Behind a robot's rear bulkhead, whose rear face is 228 mm behind the drive axle, a level plate with its underside 128 mm above the floor ties the aluminium frame to octagonal walls 844 mm across flats inside. Two castor arms lie at its height, 128 to 143 mm, each running from 222 to 292 mm off the centre line at the bulkhead, turning inward at 45° from 236 mm back on its inner edge and 245 mm back on its outer one, to a 108 x 90 mm end centred 100 mm off and 320 mm back, and rock by 4° about an axis 100 mm back and 85 mm high. Under the centre line hangs a contact block 156 mm long and 44 wide, centred 310 mm back, with M4 screws at ±25 along and ±12 across and M5 nuts at 260, 310 and 360 mm, then an M5 chain screw at 395; two mast ribs, 378 to 422 mm back, push on it with 310 N fore and aft, and 60 robots are built yearly.

The arms decide the shape. They lie at the plate's height and rock up and down through it, so each gets an opening that follows its outline with 6 mm of room. The arm's top edge lies 58 mm above the pivot axis and shifts about 58 × sin 4° = 4 mm, so it stays clear.

Between the openings a tongue 80 mm wide is left for the 44 mm contact block. It is held at both ends, by the bulkhead and by the 51 mm of plate behind the openings, where the mast ribs also stand.

I use 8 mm 5052-H32, laser-cut and welded to bulkhead and walls. The M5 nuts get 20 mm holes, so a socket reaches them from above and the live studs stay clear of the frame. The block's screws pass through 4.5 mm holes; the chain's screw gets a thread in the plate.

CAD program (FreeCAD, mm):

```python
"""Rear shelf. The castor arms swing in its two openings; the return contact hangs under the tongue between them.
The origin lies on the centre line above the drive axle, level with the plate's underside, 128 above the floor; +y points back."""

import math

import FreeCAD as App
import Part
from FreeCAD import Vector

SHEET = 3
HEAVY = 8
SHEET_R = 4
CLEAR = {3: 3.4, 4: 4.5, 5: 5.5, 6: 6.6, 8: 9, 10: 11}
HALF = 850 / 2
INNER = HALF - SHEET
CROSS_Y = 220
BAR_SCREWS = [(-50, 0), (0, 0), (50, 0)]
BAR_NUT_HOLE = 20
RETURN_BAR_Y, CHAIN_Y = 310, 395
RETURN_BLOCK_SCREWS = [(u, v) for u in (-25, 25) for v in (-12, 12)]
BLOCK_X = 222
BLOCK_L = 70
ARM_Y = 70
ARM_KNEE = (236, 245)
ARM_END = (108, 90)
ARM_ROOM = 6
CASTORS = {"front left": (140, -320), "front right": (-140, -320), "rear left": (100, 320), "rear right": (-100, 320)}


def rounded(points, radius):
    """A polygon face with all its corners rounded."""
    points = [Vector(x, y, 0) for x, y in points]
    n = len(points)
    corners = []
    for i, p in enumerate(points):
        a = (points[i - 1] - p).normalize()
        b = (points[(i + 1) % n] - p).normalize()
        half = a.getAngle(b) / 2
        reach = radius / math.tan(half)
        middle = p + (a + b).normalize() * (radius / math.sin(half) - radius)
        corners.append((p + a * reach, middle, p + b * reach))
    edges = []
    for i, corner in enumerate(corners):
        edges.append(Part.Arc(*corner).toShape())
        edges.append(Part.LineSegment(corner[2], corners[(i + 1) % n][0]).toShape())
    return Part.Face(Part.Wire(edges))


def octagon(apothem, radius):
    r = apothem / math.cos(math.pi / 8)
    angles = [math.radians(22.5 + 45 * i) for i in range(8)]
    return rounded([(r * math.cos(a), r * math.sin(a)) for a in angles], radius)


def drill(shape, spots, d, depth):
    """Drills a hole up from the underside at each spot."""
    return shape.cut([Part.makeCylinder(d / 2, depth, Vector(x, y, 0)) for x, y in spots])


def arm_outline(room=0):
    """The left castor arm in plan, or the opening for it."""
    (x, y), (w, l), (inner, outer) = CASTORS["rear left"], ARM_END, ARM_KNEE
    x0, x1, y0, y1 = BLOCK_X, BLOCK_X + BLOCK_L, y - l / 2, y + l / 2
    outline = rounded([(x0, ARM_Y), (x1, ARM_Y), (x1, outer), (x1 + outer - y1, y1), (x - w / 2, y1), (x - w / 2, y0), (x0 + inner - y0, y0), (x0, inner)], 12)
    if room:
        outline = outline.makeOffset2D(room)
    return outline


RETURN_BAR_SCREWS = [(0, RETURN_BAR_Y + u) for u, _ in BAR_SCREWS]
RETURN_SHELF_SCREWS = [(v, RETURN_BAR_Y + u) for u, v in RETURN_BLOCK_SCREWS]

opening = arm_outline(ARM_ROOM).extrude(Vector(0, 0, HEAVY))
plate = octagon(INNER, SHEET_R).extrude(Vector(0, 0, HEAVY))
plate = plate.common(Part.makeBox(2 * HALF, 2 * HALF, HEAVY, Vector(-HALF, CROSS_Y + HEAVY, 0)))
plate = plate.cut([opening, opening.mirror(Vector(0, 0, 0), Vector(1, 0, 0))])
plate = drill(plate, RETURN_BAR_SCREWS, BAR_NUT_HOLE, HEAVY)
plate = drill(plate, RETURN_SHELF_SCREWS, CLEAR[4], HEAVY)
plate = drill(plate, [(0, CHAIN_Y)], 5, HEAVY)

result = plate.removeSplitter()
Part.show(result)
```
